Wanted: the plate between the cross carriage of a screw-driving gantry and its vertical axis. 20 a year.

Datum is the centre of the carriage's front; x right, y up, z forward.

Behind: two flat strips, y 44 to 54 and y -44 to -54, each x ±62 mm. They have M5 threads 13 deep at x ±45, y ±49, and 4 mm dowels at x -14, y ±49 that stand 14 mm proud.

In front: the vertical axis's body, a channel 70 mm wide, centred, with a 6 mm floor. It has 4.5 mm holes at x ±21.5, y ±48 for M4 x 12 screws put in from inside, and must be located by the same two dowels without their coming through its floor.

The head weighs about 55 N, and the bit pushes up with 50 N, both at most 118 mm ahead of the datum. The carriage runs at 800 mm/s.

Squareness matters more than strength here. Weight or thrust gives at most 55 x 0.118 = 6.5 N m, which the M5 screws, 98 mm apart in height, take with about 66 N on a pair. A flat plate of 6061, milled in two set-ups, is enough.

Thickness follows from the dowels. They stand 14 mm proud and may enter the body's 6 mm floor but not pass it, so the plate must be more than 8 mm thick. At 10 mm, 4 mm of each dowel locates the body. Carriage and body thus share the same two pins, and the plate's own holes, 4.02 mm, add no second set of errors.

The plate is 108 x 112 mm, so in height it reaches past both strips. The M5 heads lie at x ±45, outside the 70 mm body, sunk 5.5 mm. The four M4 threads go right through, and a 12 mm screw has 6 mm in them.

CAD program (FreeCAD, mm):

```python
"""Head plate."""

import FreeCAD as App
import Part
from FreeCAD import Vector

UP = Vector(0, 0, 1)
DOWN = Vector(0, 0, -1)


def pm(half, middle=0):
    return (middle - half, middle + half)


def grid(*axes):
    """Every point of a pattern; each coordinate is one value or several."""
    points = [()]
    for a in axes:
        values = a if isinstance(a, (tuple, list)) else (a,)
        points = [(*p, v) for p in points for v in values]
    return points


CLEAR = {3: 3.4, 4: 4.5, 5: 5.5, 6: 6.6, 8: 9}
HEAD_ROOM = {3: 6.5, 4: 8, 5: 10, 6: 11}
SLIP = 0.02
DOWEL = 4
WING_SCREWS = grid(pm(45), pm(49))
WING_DOWELS = grid(-14, pm(49))
BRIDGE_Z = 1095
Z_FOOT = 916
HEAD_PLATE = (108, 112, 10)
Z_MOUNT = grid(pm(48, BRIDGE_Z - Z_FOOT), pm(21.5))


def drill(shape, d, way, points, depth):
    """Holes into a face that looks along way."""
    return shape.cut([Part.makeCylinder(d / 2, depth, Vector(*p), way * -1) for p in points])


def sunk(m):
    """How deep a cap screw's head lies."""
    return m + 0.5


def counterbore(shape, m, way, points, depth, sink=None):
    shape = drill(shape, CLEAR[m], way, points, depth)
    return drill(shape, HEAD_ROOM[m], way, points, sink or sunk(m))


length, width, thick = HEAD_PLATE
plate = Part.makeBox(length, width, thick, Vector(-length / 2, -width / 2, 0))
corners = [e for e in plate.Edges if abs(e.CenterOfMass.z - thick / 2) < 1e-6]
plate = plate.makeFillet(2, corners)
plate = counterbore(plate, 5, UP, [(*p, thick) for p in WING_SCREWS], thick)
plate = drill(plate, DOWEL + SLIP, DOWN, [(*p, 0) for p in WING_DOWELS], thick)  # the carriage's dowels go on into the Z body
plate = drill(plate, 4, UP, [(y, x + Z_FOOT - BRIDGE_Z, thick) for x, y in Z_MOUNT], thick)

result = plate.removeSplitter()
Part.show(result)
```
